If the upper limit switch of a screw-driven lift fails, two solid stops must halt the moving crossbar. They belong on the rear face of a welded steel wall, one each side of the screw.

- At the top of its normal stroke the crossbar's flat face is 19 mm from the wall. It must be stopped 4 mm later.
- Each stop is centred 80 mm from the screw's axis. The bearing bore ends at 43 mm, and a rubber buffer begins at 107.
- The crossbar's face reaches at least 21 mm above and below the axis there.
- The screw can press with 58 kN, and one stop may meet it alone.
- 600 a year.

19 less 4 leaves 15 mm, which is a stock plate thickness. The block is therefore laser cut from 15 mm S355 and stands on its flat face, so its height needs no machining.

It is 24 mm wide and 32 high. The crossbar covers the whole of that, and there is room on both sides for a weld bead and for the buffer to bulge. If one block takes all 58 kN, it bears about 76 MPa, far under the steel's yield.

The corners are rounded to 3 mm so that the weld can run round without a break. Being the same steel as the wall, it is welded on and coated with the base.

CAD program (CadQuery, mm):

```python
"""Stop block."""

import math
import cadquery as cq

ARM = 590
PIVOT_Y = -200
RISE, LIFT_UP = 270, 215  # height between the arms' end pins, and the travel up


def span(rise):
    return math.sqrt(ARM ** 2 - rise ** 2)


HIGH_Y = PIVOT_Y + span(RISE + LIFT_UP)
CROSSBAR = 70
THRUST_WALL_Y = 52
THRUST_WALL_T = 30
TRACK_Y = THRUST_WALL_Y + THRUST_WALL_T
TOP_OVERRUN = 4  # so far past the top of the stroke, the crossbar meets its steel stops


def make_stop_block():
    t = round(HIGH_Y - TOP_OVERRUN - CROSSBAR / 2 - TRACK_Y)
    return cq.Workplane("XY").rect(24, 32).extrude(t).edges("|Z").fillet(3)


result = make_stop_block()
```
